- The head of a pallet stopper: it joins the piston rod to a swinging roller lever. 1,500 a year.
- Datum: the rod's axis and its upper shoulder. Pallets come from the front.
- Rod: 50 f8, with an M36 × 1.5 nose 15 mm high, tightened to 300 N m. An absorber's 36 × 4 mm collar sits on the nose, under a 30 × 6 mm dial that turns 120° anticlockwise from the collar's keyway. Both need locking, and the dial a scale.
- Lever: 24 mm wide, on a 12 mm pin 35 mm in front and 33.5 mm up, with a circlip 25 mm to each side. It stops at both ends of its swing on a ledge 11 mm below the pin, from 10 to 15.5 mm behind it. Its heel, 22 mm wide, swings down to 15.8 mm below the pin. A 1.4 mm spring leg comes down 8.3 mm in front of the pin, 2.9 mm left of the middle, and hooks in.
- A fixed 16 mm upright stands 42.5 mm behind the axis, on a 25 mm foot that rises 3.5 mm above the cover. It keeps the head from turning, with 1,250 N, and must take no thrust from the front.
- Lowered, the cylinder's cover is 7 mm below the datum. Height limit: 69 mm up.
- Loads: 3,000 N rearward, 88 mm up; 5.25 kN at the pin.
- Dusty hall.

Cheeks, ledge and fork point three ways, and milling them from solid would waste most of the block. I cast them by the lost-wax process in 42CrMo4 and machine only the working faces. Zinc plating protects it.

Two cheeks, 24.5 mm apart, hold the lever with 0.25 mm each side. Their pin holes are reamed in line. A bridge 5.5 mm thick between them is the ledge: its front face stops the lever at rest, its top at full swing.

The pallet's 265 N m goes into the rod's shoulder through the preloaded M36 thread. A 50 mm pilot centres the joint, and its skirt shields the rod, 2 mm above the cover when lowered.

Behind, a fork 13 mm high has a 16.2 mm slot. It ends just over 1 mm short of the upright, so only twist is passed on.

Two M6 screws lock the thread, and one M4 each the absorber and the dial. Five marks, 30° apart, form the scale.

The part in FreeCAD (millimetres):

```python
"""Lever holder. Origin on the rod's axis, in the underside around the skirt, 2 mm below the rod's upper shoulder. The front is -Y."""

import FreeCAD as App
import Part
from FreeCAD import Vector
from math import hypot, pi, sqrt

ROD_D = 50
EDGE = 0.5
SMALL_EDGE = 0.3
M4 = (4, 0.7, 3.3)
M6 = (6, 1, 5)
M36_FINE = (36, 1.5, 34.5)
TUBE_H = 130
FLANGE_T = 24
GUIDE_OFFSET = 42.5  # from the rod's axis back to the upright's
NOSE_L = 15
GUIDE_D = 16
HOLDER_GAP = 5
HOLDER_LEFT, HOLDER_RIGHT, HOLDER_BASE_H, HOLDER_H = -30, 25, 19, 65
HOLDER_R = 30
HOLDER_EDGE_R = 1
PIVOT_Y, PIVOT_H, CHEEK_R, CHEEK_GAP = -35, 35.5, 13, 24.5
CHEEK_LEFT, CHEEK_RIGHT = -26.5, 19.5
STEP_H, STEP_R = 48.5, 2
LIP_W, LIP_H, NOTCH_H = 2, 62, 60
DECK_H = 22.5
SKIRT_D, SKIRT_H, PILOT_H = 56, 3, 5  # the pilot's depth counts from the skirt's face
DIAL_SEAT_D = 37
BRIDGE_W, LUG_X, LUG_T, LUG_W, LUG_H = 5.5, -27.5, 8, 12, 30
CAST_STOCK, ROOT_R = 0.5, 0.7
FORK_W, FORK_Y, FORK_H, FORK_R, FORK_PLAY, FORK_LEAD = 32, 50, 13, 3, 0.2, 1
FORK_RELIEF = 1  # the slot's end stays off the upright, which must take no thrust from the front
RING_SEAT_D = 20
HOLDER_SCREW_H, LOCK_SCREW_H = 10.5, 25
TICKS, TICK_STEP, TICK_FROM, TICK_L, TICK_W, TICK_DEPTH = 5, 30, 21, 6, 1, 0.4
BELLY = 11
HEEL_Y = 10
PIVOT_D = 12
PIVOT_L = 60
WIRE_D, COIL_R, COIL_PITCH, COILS = 1.4, 8.3, 1.45, 4
LEG_HOLE_D = 2
COLLAR_H = 4
FLANGE_TOP = TUBE_H + FLANGE_T
HOLDER_Z = FLANGE_TOP + HOLDER_GAP
NOSE_Z = HOLDER_Z - SKIRT_H + PILOT_H
CASE_Z = NOSE_Z + NOSE_L
DIAL_SEAT_H = CASE_Z - HOLDER_Z - EDGE  # the absorber's collar bears on the rod's nose, clear of this floor
CASE_SCREW_H = CASE_Z - HOLDER_Z + COLLAR_H / 2
FORK_END_Y = GUIDE_OFFSET - FORK_RELIEF
HOLDER_FRONT, SHOULDER_H = PIVOT_Y - CHEEK_R, HOLDER_H - CHEEK_R
BRIDGE_Y, BRIDGE_H = PIVOT_Y + HEEL_Y, PIVOT_H - BELLY
LEG_X = COILS * COIL_PITCH / 2
LEG_HOLE_Y = -COIL_R + (LEG_HOLE_D - WIRE_D) / 2  # each leg bears on the front of its hole
X, Z = Vector(1, 0, 0), Vector(0, 0, 1)


def face_of(*curves):
    """A face inside these curves, given in order."""
    return Part.Face(Part.Wire([c.toShape() for c in curves]))


def nearest(shapes, point):
    """The one of these shapes that is nearest to the point."""
    vertex = Part.Vertex(point)
    return min(shapes, key=lambda s: s.distToShape(vertex)[0])


def stepped_hole(d, depth, start, direction, lead=EDGE):
    """A hole from start along direction, with a lead-in and a flat floor."""
    cone = Part.makeCone(d / 2 + lead, d / 2, lead, start, direction)
    return cone.fuse(Part.makeCylinder(d / 2, depth - lead, start + direction * lead, direction))


def rims(part, *circles):
    """The round edges about z with these (diameter, z)."""
    return [e for e in part.Edges for d, z in circles
            if abs(e.Length - pi * d) < 1e-3 and (e.CenterOfMass - Vector(0, 0, z)).Length < 1e-3]


def cast_block(x0, x1, y0, y1, height, radius):
    """A cast block with round corners and a rounded top edge."""
    block = Part.makeBox(x1 - x0, y1 - y0, height, Vector(x0, y0, 0))
    block = block.makeFillet(radius, [e for e in block.Edges if e.BoundBox.ZLength > height / 2])
    return block.makeFillet(HOLDER_EDGE_R, [e for e in block.Edges if e.CenterOfMass.z > height - EDGE])


def cheek(x0, x1, height, radius, rounded=None):
    """One upright layer of a cheek, its top corners of that radius, its edges rounded at the x given."""
    front, back, shoulder = PIVOT_Y - CHEEK_R, PIVOT_Y + CHEEK_R, height - radius
    a, b = Vector(x0, front, 0), Vector(x0, back, 0)
    c, d = Vector(x0, back, shoulder), Vector(x0, front, shoulder)
    if radius < CHEEK_R:
        k = radius * (1 - sqrt(0.5))
        e, f = Vector(x0, back - radius, height), Vector(x0, front + radius, height)
        top = [Part.Arc(c, Vector(x0, back - k, height - k), e),
               Part.LineSegment(e, f),
               Part.Arc(f, Vector(x0, front + k, height - k), d)]
    else:
        top = [Part.Arc(c, Vector(x0, PIVOT_Y, height), d)]
    profile = face_of(Part.LineSegment(a, b), Part.LineSegment(b, c), *top, Part.LineSegment(d, a))
    layer = profile.extrude(Vector(x1 - x0, 0, 0))
    if rounded is not None:
        layer = layer.makeFillet(HOLDER_EDGE_R, [e for e in layer.Edges if abs(e.CenterOfMass.x - rounded) < 1e-3
                                                 and e.CenterOfMass.z > EDGE])
    return layer


def heel_room(half_width):
    """The low front of the slot, where the lever's heel swings."""
    room = Part.makeBox(2 * half_width, 2 * CHEEK_R, HOLDER_H,
                        Vector(-half_width, BRIDGE_Y - 2 * CHEEK_R, HOLDER_BASE_H))
    return room.makeFillet(ROOT_R, room.Edges)


def holder_plan():
    """The round base with its straight front, the corners rounded."""
    r = HOLDER_EDGE_R
    k = r * (1 - sqrt(0.5))
    left, right, front = HOLDER_LEFT, HOLDER_RIGHT, HOLDER_FRONT
    # the hollow between the right side and the round back
    centre_x = right + CHEEK_R
    centre = Vector(centre_x, -sqrt((HOLDER_R + CHEEK_R) ** 2 - centre_x ** 2), 0)
    side = Vector(right, centre.y, 0)
    back = centre * (HOLDER_R / (HOLDER_R + CHEEK_R))
    inward = (side + back) * 0.5 - centre
    hollow = centre + inward * (CHEEK_R / inward.Length)
    return face_of(
        Part.LineSegment(Vector(left, 0, 0), Vector(left, front + r, 0)),
        Part.Arc(Vector(left, front + r, 0), Vector(left + k, front + k, 0), Vector(left + r, front, 0)),
        Part.LineSegment(Vector(left + r, front, 0), Vector(right - r, front, 0)),
        Part.Arc(Vector(right - r, front, 0), Vector(right - k, front + k, 0), Vector(right, front + r, 0)),
        Part.LineSegment(Vector(right, front + r, 0), side),
        Part.Arc(side, hollow, back),
        Part.Arc(back, Vector(0, HOLDER_R, 0), Vector(left, 0, 0)))


def holder_casting():
    inner, bridge_top = CHEEK_GAP / 2 - CAST_STOCK, BRIDGE_H + CAST_STOCK
    casting = holder_plan().extrude(Vector(0, 0, DECK_H))
    casting = casting.makeFillet(HOLDER_EDGE_R, [e for e in casting.Edges if e.CenterOfMass.z > DECK_H - EDGE])

    casting = casting.fuse(cast_block(-FORK_W / 2, FORK_W / 2, 0, FORK_Y, FORK_H, FORK_R)).removeSplitter()
    roots = []
    for e in casting.Edges:
        middle = e.valueAt((e.FirstParameter + e.LastParameter) / 2)
        if (middle.y > HOLDER_R / 2 and EDGE < middle.z <= FORK_H + EDGE
                and abs(hypot(middle.x, middle.y) - HOLDER_R) < 0.01):
            roots.append(e)
    casting = casting.makeFillet(ROOT_R, roots)

    for block in (
        cast_block(LUG_X, LUG_X + LUG_T, -LUG_W / 2, LUG_W / 2, LUG_H, FORK_R),
        cheek(HOLDER_LEFT, HOLDER_LEFT + LIP_W, LIP_H, LIP_H - SHOULDER_H, HOLDER_LEFT),
        cheek(HOLDER_LEFT + LIP_W, CHEEK_LEFT, NOTCH_H, NOTCH_H - SHOULDER_H),
        cheek(CHEEK_LEFT, -inner, HOLDER_H, CHEEK_R),
        cheek(inner, CHEEK_RIGHT, HOLDER_H, CHEEK_R, CHEEK_RIGHT),
        cheek(CHEEK_RIGHT - STEP_R, HOLDER_RIGHT, STEP_H, STEP_R, HOLDER_RIGHT),
        Part.makeBox(2 * inner, BRIDGE_Y + BRIDGE_W - HOLDER_FRONT, bridge_top, Vector(-inner, HOLDER_FRONT, 0)),
    ):
        casting = casting.fuse(block).removeSplitter()
    casting = casting.cut(heel_room(inner)).removeSplitter()
    casting = casting.makeFillet(HOLDER_EDGE_R, [nearest(casting.Edges, Vector(0, HOLDER_FRONT, HOLDER_BASE_H))])

    deck = nearest(casting.Faces, Vector(0, 0, DECK_H))
    walls = [e for f in casting.Faces if f.CenterOfMass.z > DECK_H + EDGE for e in f.Edges]
    casting = casting.makeFillet(ROOT_R, [e for e in deck.Edges if any(e.isSame(w) for w in walls)])
    underside = min(casting.Faces, key=lambda f: f.CenterOfMass.z)
    casting = casting.makeFillet(HOLDER_EDGE_R, underside.Edges)

    casting = casting.fuse(Part.makeCylinder(SKIRT_D / 2, SKIRT_H, Vector(0, 0, -SKIRT_H))).removeSplitter()
    return casting.makeFillet(ROOT_R, rims(casting, (SKIRT_D, 0), (SKIRT_D, -SKIRT_H)))


def fork_slot():
    """The fork's slot, open to the back, with a lead-in from below."""
    r, length = (GUIDE_D + FORK_PLAY) / 2, 2 * (FORK_Y - FORK_END_Y)
    end = Vector(0, FORK_END_Y, 0)
    slot = Part.makeCylinder(r, FORK_H, end).fuse(
        Part.makeBox(2 * r, length, FORK_H, Vector(-r, FORK_END_Y, 0)))
    wide, narrow, top = r + FORK_LEAD, r - FORK_LEAD, 2 * FORK_LEAD
    section = Part.makePolygon([Vector(-wide, FORK_END_Y, 0), Vector(-narrow, FORK_END_Y, top),
                                Vector(narrow, FORK_END_Y, top), Vector(wide, FORK_END_Y, 0),
                                Vector(-wide, FORK_END_Y, 0)])
    lead = Part.makeCone(wide, narrow, top, end).fuse(Part.Face(section).extrude(Vector(0, length, 0)))
    return slot, lead


def tick():
    """The first tick of the dial, on +X."""
    r, z = TICK_W / 2, DECK_H - TICK_DEPTH
    x0, x1 = TICK_FROM + r, TICK_FROM + TICK_L - r
    return face_of(
        Part.LineSegment(Vector(x0, -r, z), Vector(x1, -r, z)),
        Part.Arc(Vector(x1, -r, z), Vector(x1 + r, 0, z), Vector(x1, r, z)),
        Part.LineSegment(Vector(x1, r, z), Vector(x0, r, z)),
        Part.Arc(Vector(x0, r, z), Vector(x0 - r, 0, z), Vector(x0, -r, z))).extrude(Vector(0, 0, TICK_DEPTH))


holder = holder_casting()
holder = holder.cut(Part.makeBox(CHEEK_GAP, 4 * CHEEK_R, HOLDER_H,
                                 Vector(-CHEEK_GAP / 2, PIVOT_Y - 2 * CHEEK_R, BRIDGE_H)))
holder = holder.cut(stepped_hole(ROD_D, PILOT_H, Vector(0, 0, -SKIRT_H), Z))
holder = holder.cut(stepped_hole(M36_FINE[0], NOSE_L, Vector(0, 0, PILOT_H - SKIRT_H), Z, lead=SMALL_EDGE))
holder = holder.cut(Part.makeCylinder(DIAL_SEAT_D / 2, BRIDGE_H, Vector(0, 0, DIAL_SEAT_H)))
for tool in fork_slot():
    holder = holder.cut(tool)
holder = holder.cut(stepped_hole(RING_SEAT_D, -HOLDER_LEFT - HOLDER_RIGHT,
                                 Vector(HOLDER_LEFT, PIVOT_Y, PIVOT_H), X, lead=SMALL_EDGE))
holder = holder.cut(stepped_hole(PIVOT_D, PIVOT_L, Vector(HOLDER_RIGHT, PIVOT_Y, PIVOT_H), -X))
holder = holder.cut(Part.makeCylinder(M6[0] / 2, 4 * HOLDER_R, Vector(-2 * HOLDER_R, 0, HOLDER_SCREW_H), X))
holder = holder.cut(Part.makeCylinder(M4[0] / 2, 2 * HOLDER_R, Vector(-2 * HOLDER_R, 0, LOCK_SCREW_H), X))
holder = holder.cut(Part.makeCylinder(M4[0] / 2, 2 * HOLDER_R, Vector(0, 0, CASE_SCREW_H), X))
holder = holder.cut(Part.makeCylinder(LEG_HOLE_D / 2, HOLDER_H, Vector(-LEG_X, PIVOT_Y + LEG_HOLE_Y, -SKIRT_H)))
for i in range(TICKS):
    holder = holder.cut(tick().rotated(Vector(0, 0, 0), Z, i * TICK_STEP))

result = holder.removeSplitter()
Part.show(result)
```
